A robot's head ends in a flat-topped neck, 484 mm wide and 450 mm long, that rises 28 mm from a shoulder of 506 x 479 mm; the hinged lid needs a visible frame that hangs over this neck, keeps splashes out and stays within the shoulder's outline. Measured from the neck's top, the frame holds a 3 mm panel of 466 x 432 mm with its underside 15 mm up, which weighs about 1 kg with its sensors. Two hinge leaves, 36 mm wide and centred 32 mm either side of the middle, bear on its rear 9.3 mm behind the neck, with M4 threads 10 mm either side of each leaf's centre and 9 mm down. Each hinge holds with 1.5 N·m, and at 105° a 5 mm wide horn on either side of each leaf stops the lid; 2,000 robots a year need one.

The frame is a closed ring with a changing curve, so it is moulded in ABS, which paints well. The wall is about 3 mm.

From outside it is a skirt, 502 x 468 mm, that hangs 18 mm below the neck's top and sheds water clear of it. It slopes inward to a ledge, where the panel stands 0.5 mm proud with 0.4 mm of gap and is glued. From the ledge's inner edge a lip runs down and rests on the neck when the lid is shut, so the weight does not hang on the hinges.

At the rear two flat pads, 6 mm thick, take the hinge leaves. They are 46 mm wide rather than 36, so that the stop horns also land on them and not on the thin wall. The 4.5 mm screw holes are drilled after moulding, because they run across the mould's pull.

CAD program (build123d, mm):

```python
"""Lid rim. The skirt's lower edge lies on z = 0 and the neck's top at z = 18; the rear is at +y."""

import math
from build123d import *

SPLIT = 40  # where plan() parts front from rear unless told; the rim uses RIM_SPLIT
THIN = 3
BLEND = THIN / 2
HEAD_FULL = (4, 2.4)
RIM, RIM_SPLIT, RIM_HIGH = (251, 309, 159), 75, 36
NECK_TOP = 18
HINGE_X = 32
HINGE_HALF = 18
HINGE_HOLES = 10
HINGE_SEATS, HINGE_PAD, HINGE_HORN = {"rim": (234.3, 9), "visor": (238.2, -24)}, 6, 5  # face and screws' height of each leaf; thickness of their pads; width of the stops
PILOT_D = 3.4
ADD = Mode.ADD
CUT = Mode.SUBTRACT
SIDES = (-1, 1)
X, Y, Z = Vector(1, 0, 0), Vector(0, 1, 0), Vector(0, 0, 1)
WAYS = {"x": X, "y": Y, "z": Z}


def sin(degrees):
    return math.sin(math.radians(degrees))


def cos(degrees):
    return math.cos(math.radians(degrees))


def across(axis, at):
    """The sketch plane square to an axis; its coordinates are (y, z), (x, z) or (x, y)."""
    return {"x": Plane.YZ.offset(at), "y": Plane.XZ.offset(-at), "z": Plane.XY.offset(at)}[axis]


def outline(corners):
    """A sketch of a polygon of (u, v) or (u, v, corner radius)."""
    with BuildSketch() as sketch:
        Polygon(*[c[:2] for c in corners], align=None)
        for u, v, radius in [c for c in corners if len(c) > 2 and c[2]]:
            fillet(sketch.vertices().sort_by_distance((u, v, 0))[0], radius)
    return sketch.face()


def slab(axis, start, end, corners, mode=ADD):
    """Sketches an outline across an axis and extrudes it from start to end."""
    return extrude(across(axis, start) * outline(corners), amount=end - start, dir=WAYS[axis], mode=mode)


def inside_corners(part, least=30):
    """The edges at which a piece's faces meet in a hollow, at so many degrees or more."""
    sides = {}
    for face in part.faces():
        for edge in face.edges():
            sides.setdefault(edge, []).append((face, edge))

    def hollow(edge, faces):
        first, second = (face.normal_at(edge @ 0.5) for face in faces)
        return first.cross(second).dot(edge % 0.5) < 0 and first.get_angle(second) >= least

    return ShapeList(edge for edge, pair in sides.items() if len(pair) == 2 and hollow(pair[0][1], [face for face, _ in pair]))


def blend(builder, radius=BLEND, least=30, where=lambda edge: True):
    """Rounds the inside corners that a moulding has so far; the floors of pilot holes stay flat."""
    fillet(inside_corners(builder.part, least).filter_by(lambda edge: not (edge.is_closed and edge.length < 4 * PILOT_D) and where(edge)), radius)


def facing(at, z, x=None):
    """The place of a piece whose own z points along z."""
    return Location(Plane(at, x_dir=x, z_dir=z))


def plan(turn, sizes, fulls, split=SPLIT, lean=0, inset=0):
    """A point of a superelliptic plan; sizes are the half width and the depths to the front and rear."""
    rear = turn > 180
    half, depth, full = sizes[0] - inset, sizes[1 + rear] - inset, fulls[rear]
    reach = (abs(cos(turn)) ** full + abs(sin(turn)) ** full) ** (-1 / full)
    along = depth * reach * sin(turn)
    return (half - lean * abs(along)) * reach * cos(turn), split - along


def on_rim(turn, z, inset=0, sizes=RIM):
    return Vector(*plan(turn, sizes, HEAD_FULL, RIM_SPLIT, inset=inset), z)


def rails(section, turns):
    """One curve through each corner of section(turn)."""
    rows, closed = [section(turn) for turn in turns], turns[-1] - turns[0] == 360
    return [Edge.make_spline(list(points[:-1] if closed else points), periodic=closed, parameters=[float(t) for t in turns]) for points in zip(*rows)]


def swept(section, turns):
    """The solid that a closed section sweeps on its way round the plan."""
    curves = rails(section, turns)
    faces = [Face.make_surface_from_curves(a, b) for a, b in zip(curves, [*curves[1:], curves[0]])]
    if turns[-1] - turns[0] < 360:
        faces += [Face(Wire.make_polygon(section(turn))) for turn in (turns[0], turns[-1])]
    return Solid(Shell(faces)).fix()


def hinge_holes(leaf):
    y, z = HINGE_SEATS[leaf]
    return [facing((s * HINGE_X + t * HINGE_HOLES, y, z), Y) for s in SIDES for t in SIDES]


def hinge_pads(leaf, z0, z1, half=HINGE_HALF):
    """Drafted pads; the screws' heads bear on their backs."""
    (y, z), draft = HINGE_SEATS[leaf], 0.01
    for x in (-HINGE_X, HINGE_X):
        front, back = ([(at + draft * (level - end), end) for end in (z0, z1)] for at, level in ((y, z0), (y - HINGE_PAD, z + 4)))
        slab("x", x - half, x + half, front + back[::-1])


LID_INSET, LID_GAP = 18, 0.4  # of the lid's edge from the rim's, and from the side of its seat
RIM_SECTION = [(-1, 0), (16, 0.5), (RIM_HIGH - 0.5, 15), (RIM_HIGH - 0.5, 17.5), (RIM_HIGH - THIN, LID_INSET - LID_GAP), (RIM_HIGH - THIN, 23), (NECK_TOP, 22.7),
               (NECK_TOP, 20.8), (RIM_HIGH - 6, 20.5), (RIM_HIGH - 6, 14.6), (15, 3.5), (-1, 3)]  # height, inset
drilled = True

with BuildPart() as rim:
    add(swept(lambda t: [on_rim(t, z, inset) for z, inset in RIM_SECTION], range(90, 271, 5)))
    blend(rim, where=lambda edge: edge.center().Z < RIM_HIGH - THIN - 1)
    blend(rim, LID_GAP)  # under the lid's square edge
    mirror(about=Plane.YZ)
    hinge_pads("rim", -0.5, NECK_TOP + 0.5, HINGE_HALF + HINGE_HORN)
    split(bisect_by=Plane.XY)
    if drilled:
        with Locations(*hinge_holes("rim")):
            Cylinder(2.25, 2 * HINGE_PAD + 1, mode=CUT)

result = rim.part
```
